Design the load floor of a robot's tilting deck, which carries 200 kg, spread over it, and stands in water. Distances run forward from the hinge axis, and to each side of the middle. Four cross bars, 40 mm wide, 10 mm thick and 440 mm long, lie at 157, 267, 571 and 735 mm on two 30 mm side tubes, whose axes are 215 mm out. The bars have M6 threads 180 mm out, and the first three M8 threads 62 mm out for the feet of a water monitor that stands on the floor. Straps from the hinge hold the rear corners with M8 screws 185 mm out, at 62 and 92 mm. Behind 40 mm the hinge needs its room, and ahead of 800 mm cables drop through. 40 a year.

The bars carry the 2,000 N, so the floor only has to span between them, 264 mm at most. A 2 mm sheet of 304 does that for a spread load, and needs no paint that cargo would scratch.

It runs from 45 to 778 mm, clear of the hinge behind and of the cables ahead. It is 448 mm wide, with both long edges folded down 11 mm. The lips stiffen the free edges, leave no sharp border for hands, and pass the bars' ends with 2 mm to spare on each side. They stop just above the side tubes, so the sheet lies on the bars alone.

Eight 6.6 mm holes fix it to the bars. Six 9 mm holes let the monitor's screws pass through into the bars, so that the jet's force doesn't hang on thin sheet. Four more take the straps at the rear, where the sheet reaches 92 mm past the rearmost bar. Laser and brake make it in one piece.

The part in FreeCAD (millimetres):

```python
"""Deck plate."""

import FreeCAD as App
import Part
from FreeCAD import Vector

TUBE_D = 30
BAR_T = 10
BAR_HALF = 220
BAR_US = (157, 267, 571, 735)
DECK_T = 2
DECK_TOP, DECK_US = TUBE_D / 2 + BAR_T + DECK_T, (45, 778)
MOUNT_X, DECK_SCREW_X = 62, 180
STRAP_X = 185
STRAP_US = (62, 92)
CLEAR = {3: 3.4, 4: 4.5, 5: 5.5, 6: 6.6, 8: 9, 10: 11, 12: 13, 16: 17.5}


def rounded_block(half, y0, y1, z0, z1, r):
    """Block centred on x = 0, with its two long top edges rounded."""
    block = Part.makeBox(2 * half, y1 - y0, z1 - z0, Vector(-half, y0, z0))
    edges = [e for e in block.Edges
             if abs(e.CenterOfMass.x) > half - 0.01 and e.CenterOfMass.z > z1 - 0.01]
    return block.makeFillet(r, edges)


def holes(d, points):
    """Holes at these points: through all."""
    return [Part.makeCylinder(d / 2, 2000, Vector(x, y, -1000)) for x, y in points]


MOUNT_HOLES = [(s * MOUNT_X, u) for u in BAR_US[:3] for s in (-1, 1)]
DECK_SCREWS = [(s * DECK_SCREW_X, u) for u in BAR_US for s in (-1, 1)]
STRAP_SCREWS = [(s * STRAP_X, u) for u in STRAP_US for s in (-1, 1)]


def make_deck_plate():
    edge = BAR_HALF + 4
    lip = DECK_TOP - 11
    r = 2  # inside bend radius
    piece = rounded_block(edge, DECK_US[0], DECK_US[1], lip, DECK_TOP, r + DECK_T)
    inside = rounded_block(edge - DECK_T, DECK_US[0] - 10, DECK_US[1] + 10,
                           lip - 10, DECK_TOP - DECK_T, r)
    piece = piece.cut(inside)
    return piece.cut(holes(CLEAR[8], MOUNT_HOLES + STRAP_SCREWS) + holes(CLEAR[6], DECK_SCREWS))


result = make_deck_plate()
Part.show(result)
```
